This is the crosswise ram of a take-out robot: it slides 700 mm out over the mould with the arm on its nose. 200 a year. Datum: middle of the nose's lower edge; x right, y to the tail, z up.

- Below: two size 20 rails at x = ±25, 1,025 long, M5 every 60 mm. They must lie parallel.
- Nose: head plate with M8 at x = ±33, z = 16 and 93; 6 mm dowels at x = ±33, z = 29.
- Sides at y = 990: belt lug on the right, stop lug on the left, M5 at z = 7.2 and 25.2.
- Left side, z = 26: switch strips, M4 at y = 90, 170, 810, 890.
- Top: valve shelf posts, M5 at x = 18, y = 170 and 350; tail cover, M4 at x = ±18, y = 914.

Room: 42 mm either side, 135 mm high. Fully out, the nose hangs 755 mm past the front guide's middle and carries 400 N. The rear guide's middle lies 220 mm behind the front one's. Keep it light.

Stiffness at low mass calls for a hollow aluminium section, and so many threads call for thick metal only in places. An extrusion in 6063 gives both along the whole length, and 200 m a year justify a die.

The section is 80 x 100 mm with 5 mm side walls and top. The floor is 16 mm, so the rail screws get 9.5 mm of M5 thread without breaking through. Thick corners hold four ports of 6.8 mm, ready for the M8 threads at the nose.

The ram bends past the front guide and also between the guides. With a second moment of area of about 3.5 million mm⁴, 400 N at 755 mm lowers the nose by 400 × 755² × (755 + 220) / (3 × 70,000 × 3.5 million) = 0.30 mm.

Two seats 2 mm deep are milled in one clamping. They leave a 30 mm rib, and both rails lie against it, so they are parallel without a gauge. The ram is 1,030 mm long, and its tail is sawn at 45 degrees.

CAD program (CadQuery, mm):

```python
"""Ram."""

import cadquery as cq

PITCH = {3: 0.5, 4: 0.7, 5: 0.8, 6: 1, 8: 1.25, 10: 1.5}
PEG_D = 6
PEG_HOLE = 10
LEAD_IN = 0.5
PLATE = 15  # aluminium plate
RAIL_W, BLOCK_TOP = 20, 30
RAIL_PITCH, SEAT_PLAY = 60, 1  # rails and blocks lie against one flank of a milled seat, and so far from the other
BELT_THICK = 1.8
CROSS_DROP = 63
CLAMP_HEAD = 21
TAKE_UP = 13
DOG_SCREW_Y = 40
CROSS_PULLEY_Z = 146
SADDLE_T = 24
SADDLE_SEAT = 2
SADDLE_TOP = PLATE + SADDLE_T
SADDLE_FLOOR = SADDLE_TOP - SADDLE_SEAT
RAM_RAIL_X = 25
RAM_SEAT, RAM_SEAT_X = 2, (RAM_RAIL_X - RAIL_W / 2, RAM_RAIL_X + RAIL_W / 2 + SEAT_PLAY)  # both rails lie against the rib between them
RAM_Z = SADDLE_FLOOR + BLOCK_TOP - RAM_SEAT
RAM_W, RAM_H, RAM_L, RAM_RAIL_L = 80, 100, 1030, 1025
RAM_WALL, RAM_FLOOR, RAM_CORNER, RAM_PORT_X, RAM_PORT_Z = 5, 16, 14, 33, (16, 93)
RAM_PORTS = [(x, z) for x in (-RAM_PORT_X, RAM_PORT_X) for z in RAM_PORT_Z]
RAM_DOWELS = [(-RAM_PORT_X, 29), (RAM_PORT_X, 29)]  # they set the arm plumb
RAM_DOGS, RAM_DOG_Z = (130, 850), 26  # the end switch is on for the last 50 mm each way
CROSS_BELT_L = 925
CROSS_BELT_Z = CROSS_PULLEY_Z - CROSS_DROP - BELT_THICK - RAM_Z
LUG_SIZE = (32, 20, 42)
LUG_SCREWS = [(0, -9), (0, 9)]
TAIL_Y = CROSS_BELT_L + 2 * CLAMP_HEAD + TAKE_UP + LUG_SIZE[1] / 2
TAIL_CAP_SCREWS = [(x, RAM_L - RAM_H - 16) for x in (-18, 18)]
SHELF_POSTS = [(18, 170), (18, 350)]


def tap(body, mouths, thread, depth):
    """Blind tapped holes, drilled three pitches deeper."""
    core = round(thread - PITCH[thread] + 0.01, 1)
    for diameter, deep in ((core, depth + 3 * PITCH[thread]), (thread, depth)):
        body = body.copyWorkplane(mouths).pushPoints([m.toTuple()[:2] for m in map(mouths.plane.toLocalCoords, mouths.vals())]).hole(diameter, deep)
    return body


def ram_cavity():
    inner, corner = RAM_W / 2 - RAM_WALL, RAM_W / 2 - RAM_CORNER
    half = [(corner, RAM_FLOOR), (corner, 33), (inner, 42), (inner, RAM_H - 23), (corner, RAM_H - RAM_CORNER), (corner, RAM_H - RAM_WALL)]
    corners = half + [(-u, v) for u, v in half[::-1]]
    section = cq.Sketch().polygon(corners + corners[:1]).vertices().fillet(3)
    return cq.Workplane("XZ").placeSketch(section).extrude(-RAM_L)


front = cq.Workplane("XZ")
top = cq.Workplane("XY", origin=(0, 0, RAM_H))

ram = (
    cq.Workplane("XY")
    .box(RAM_W, RAM_L, RAM_H, centered=(True, False, False))
    .edges("|Y")
    .fillet(2)
    .cut(ram_cavity())
)

# the tail is cut off at 45 degrees
tail = (
    cq.Workplane("YZ")
    .polyline([(RAM_L + 1, -1), (RAM_L + 1, RAM_H + 1), (RAM_L - RAM_H - 1, RAM_H + 1)])
    .close()
    .extrude(RAM_W, both=True)
)
ram = ram.cut(tail)

for side in (-1, 1):
    seat = cq.Workplane("XY", origin=(side * sum(RAM_SEAT_X) / 2, 0, 0)).box(
        RAM_SEAT_X[1] - RAM_SEAT_X[0], RAM_L, RAM_SEAT, centered=(True, False, False)
    )
    ram = ram.cut(seat)

ram = ram.copyWorkplane(front).pushPoints(RAM_PORTS).cboreHole(6.8, 8, 22)
ram = ram.copyWorkplane(front).pushPoints(RAM_DOWELS).cskHole(PEG_D, PEG_D + 2 * LEAD_IN, 90, PEG_HOLE)

dog_face = cq.Workplane(cq.Plane((-RAM_W / 2, 0, RAM_DOG_Z), (0, 1, 0), (-1, 0, 0)))
dog_screws = [(y + dy, 0) for y in RAM_DOGS for dy in (-DOG_SCREW_Y, DOG_SCREW_Y)]
ram = tap(ram, dog_face.pushPoints(dog_screws), 4, 9)

rail_face = cq.Workplane(cq.Plane((0, RAM_RAIL_L / 2, RAM_SEAT), (0, 1, 0), (0, 0, -1)))
rail_count = (RAM_RAIL_L - 20) // RAIL_PITCH + 1
rail_screws = [(RAIL_PITCH * (k - (rail_count - 1) / 2), x) for k in range(rail_count) for x in (-RAM_RAIL_X, RAM_RAIL_X)]
ram = tap(ram, rail_face.pushPoints(rail_screws), 5, 9.5)

for side in (-1, 1):
    lug_face = cq.Workplane(cq.Plane((side * RAM_W / 2, TAIL_Y, CROSS_BELT_Z), (0, 1, 0), (side, 0, 0)))
    ram = tap(ram, lug_face.pushPoints(LUG_SCREWS), 5, 9.5)

ram = ram.copyWorkplane(top).pushPoints(SHELF_POSTS).hole(5, RAM_WALL)
ram = ram.copyWorkplane(top).pushPoints(TAIL_CAP_SCREWS).hole(4, RAM_WALL)

result = ram
```
